Design the cap that keeps two ball bearings in their housing from below. The bearings have an outside diameter of 22 mm, and their outer rings have a flat land from 18 to 21.4. The inner ring is 12.5 across and turns with a 12 mm ball screw that passes down through the cap.

The rings stand 0.3 mm proud of the housing's face, which is 40 x 28 mm with 8 mm corners. It has two M4 threads, 15.5 either side of the axis, and their screws are tightened to 0.8 N m. The drive can pull down on the bearings with 200 N.

A carriage moves round the housing, in a bay 42 wide. The closest thing below comes to within 14 mm of the rings. We need 200 a year.

The cap must press on the outer rings only. Its 17 mm bore covers their whole land and clears the inner ring by more than 2 mm all round. The outline repeats the housing's 40 x 28 with 8 mm corners, so nothing sticks out into the bay.

Tightening loads it more than the drive does. At 0.8 N m an M4 pulls about 0.8 / (0.2 x 0.004) = 1,000 N, and it acts 4.8 mm outside the rings' land. Beside the bore only 28 - 17 = 11 mm of width are left. There 4 mm of steel sees 1,000 x 4.8 / 29 = 165 MPa, 70% of the yield of S235. At 2 mm it would be over 600, and the cap would yield.

A flat plate with three round holes needs only the laser. The screw holes are 4.5 mm. With low screw heads, the cap takes about 6 of the 14 mm below the rings.

The part in build123d (millimetres):

```python
"""Bearing cap."""

from build123d import *

CLEAR = {3: 3.4, 4: 4.5, 5: 5.5, 6: 6.6, 8: 9}
BEARING_LIP_D = 17
BOSS, BOSS_R = (40, 28, 10), 8  # the housing's width, depth and height, and its corner radius; the cap repeats its face
CAP_T = 4
CAP_SCREW_X = 15.5

with BuildPart() as piece:
    with BuildSketch():
        RectangleRounded(*BOSS[:2], BOSS_R)
        Circle(BEARING_LIP_D / 2, mode=Mode.SUBTRACT)
        with GridLocations(2 * CAP_SCREW_X, 1, 2, 1):
            Circle(CLEAR[4] / 2, mode=Mode.SUBTRACT)
    extrude(amount=CAP_T)

result = piece.part
```
